We need the piece that stays on a masonry wall and carries a 30.5 kg solar inverter (300 N, centre of mass 121 mm from the wall). Heights are from the hanging level, depths from the wall.

- Two 3 mm aluminium rails, outer faces 369 mm apart, each have a recess 210 mm high under a hook. The recess's front edge is 23.5 mm out.
- The hook's tip lies 5 to 20 mm out, reaches 23 mm down and leans 11 mm inward.
- A rubber buffer on each rail, 145 mm down, needs a face 22 mm out to lean on.
- Each rail has an M4 thread 172 mm down and 32 mm out, for locking.
- Within 140 mm of the centre line, choke housings come to 8 mm from the wall, from 41 mm down upward. Below them, fins end 24 mm out.

Installers can't see the hooks while lifting. Outdoors, -40 to 60 °C; 50,000 a year.

The bracket must hold 300 N and catch hooks that nobody can see. It is stamped and folded from 2 mm S355 steel, then powder coated for the weather.

A C section, 374 mm wide and 22 mm deep, leaves 18 mm behind its lips for the hooks, and its flat back passes behind the choke housings. Each rail bears on a lip's top edge: 150 N / (3 × 2 mm) = 25 MPa. The lips are 18 mm wide, so the leaning tips stay behind them. At 160 mm high, they enter the 210 mm recess at any lift from 24 to 50 mm.

Below them, ears flared at 35° funnel the rails in, with 0.5 mm of play a side. Their 5.5 mm holes pass M4 lock screws.

Four slots, 18 × 9 mm, let 8 mm anchors shift sideways. The upper two sit 155 mm above the lower edge and share 300 × 121 / 155 = 234 N of pull. The back has a 240 × 100 mm window.

The part in FreeCAD (millimetres):

```python
"""Wall bracket. A C section with its back on the wall; the hooks hang on its lips, and under these two flared ears lie beside the rails. Its origin is midway between the lips' tops."""

import math

import FreeCAD as App
import Part
from FreeCAD import Vector

CLEAR = {3: 3.4, 4: 4.5, 5: 5.5, 8: 9}  # clearance holes by thread
SINK_W = 363
RAIL_T = 3
RAIL_X = SINK_W / 2 + RAIL_T
BRACKET_Y, WALL_Y, BRACKET_TOP, BRACKET_T, BRACKET_PLAY = 220, 242, 577, 2, 0.5
BRACKET_W = 2 * (RAIL_X + BRACKET_PLAY + BRACKET_T)
BRACKET_H, BRACKET_WINDOW, ANCHOR_SLOT = 180, (240, 100, 10), 18
BRACKET_LIP, BRACKET_LIP_L = 18, 160  # the lips enter the recess at any lift from 24 to 50
EAR_H, EAR_L, EAR_FLARE, EAR_ANGLE = 16, 18, 18, 35  # they funnel the rails in, and take the lock screws
ANCHORS = [(x, z) for x in (-150, 150) for z in (422, 552)]
LOCK_AT, LOCK_HOLE = (210, BRACKET_TOP - BRACKET_H + EAR_H / 2), 5.5  # M4 at both sides, far below the hooks


def rounded_box(size, corner, axis, radius):
    """A box with its edges along the axis rounded."""
    box = Part.makeBox(*size, corner)
    edges = [e for e in box.Edges if abs((e.Vertexes[1].Point - e.Vertexes[0].Point).dot(axis)) > 1e-6]
    return box.makeFillet(radius, edges)


def line(a, b):
    return Part.LineSegment(a, b).toShape()


def arc(a, b, c):
    return Part.Arc(a, b, c).toShape()


def slot(x, y, z, length, width, depth):
    """A slot along x, centred at x and z, cut from y along +y."""
    r = width / 2
    s = length / 2 - r
    a, b = Vector(x - s, y, z - r), Vector(x + s, y, z - r)
    c, d = Vector(x + s, y, z + r), Vector(x - s, y, z + r)
    wire = Part.Wire([
        line(a, b),
        arc(b, Vector(x + s + r, y, z), c),
        line(c, d),
        arc(d, Vector(x - s - r, y, z), a),
    ])
    return Part.Face(wire).extrude(Vector(0, depth, 0))


def make_ear():
    """The ear at +x, bent outwards in front of its straight part."""
    radius = 1.5 * t
    angle = math.radians(EAR_ANGLE)
    setback = radius * math.tan(angle / 2)
    centre = Vector(knee.x + radius, knee.y + setback, knee.z)
    flare = Vector(math.sin(angle), -math.cos(angle), 0) * (EAR_FLARE - setback)

    def bend(r, a):
        return centre + Vector(-r * math.cos(a), -r * math.sin(a), 0)

    near, far = radius - t / 2, radius + t / 2
    top_far = Vector(knee.x - t / 2, 2 * t, knee.z)
    top_near = Vector(knee.x + t / 2, 2 * t, knee.z)
    wire = Part.Wire([
        line(top_far, bend(far, 0)),
        arc(bend(far, 0), bend(far, angle / 2), bend(far, angle)),
        line(bend(far, angle), bend(far, angle) + flare),
        line(bend(far, angle) + flare, bend(near, angle) + flare),
        line(bend(near, angle) + flare, bend(near, angle)),
        arc(bend(near, angle), bend(near, angle / 2), bend(near, 0)),
        line(bend(near, 0), top_near),
        line(top_near, top_far),
    ])
    return Part.Face(wire).extrude(Vector(0, 0, EAR_H))


X, Y, Z = Vector(1, 0, 0), Vector(0, 1, 0), Vector(0, 0, 1)

deep, t = WALL_Y - BRACKET_Y, BRACKET_T
knee = Vector((BRACKET_W - t) / 2, -EAR_L, -BRACKET_H)

# C section
bracket = rounded_box((BRACKET_W, deep, BRACKET_H), Vector(-BRACKET_W / 2, 0, -BRACKET_H), Z, 2 * t)
bracket = bracket.cut(rounded_box(
    (BRACKET_W - 2 * t, deep - 2 * t, BRACKET_H), Vector(-BRACKET_W / 2 + t, t, -BRACKET_H), Z, t))
gap = BRACKET_W - 2 * BRACKET_LIP
bracket = bracket.cut(Part.makeBox(gap, deep, BRACKET_H, Vector(-gap / 2, -deep / 2, -BRACKET_H)))

# No lips beside the ears
bracket = bracket.cut(Part.makeBox(
    BRACKET_W, 4 * t, BRACKET_H - BRACKET_LIP_L, Vector(-BRACKET_W / 2, -2 * t, -BRACKET_H)))

# Ears
ear = make_ear()
bracket = bracket.multiFuse([ear, ear.mirror(Vector(0, 0, 0), X)]).removeSplitter()

# Window and anchor slots in the back
width, height, radius = BRACKET_WINDOW
bracket = bracket.cut(rounded_box(
    (width, t, height), Vector(-width / 2, deep - t, -(BRACKET_H + height) / 2), Y, radius))
for x, z in ANCHORS:
    bracket = bracket.cut(slot(x, deep - t, z - BRACKET_TOP, ANCHOR_SLOT, CLEAR[8], t))

# Lock screw holes through both ears
bracket = bracket.cut(Part.makeCylinder(
    LOCK_HOLE / 2, BRACKET_W,
    Vector(-BRACKET_W / 2, LOCK_AT[0] - BRACKET_Y, LOCK_AT[1] - BRACKET_TOP), X))

result = bracket
Part.show(result)
```
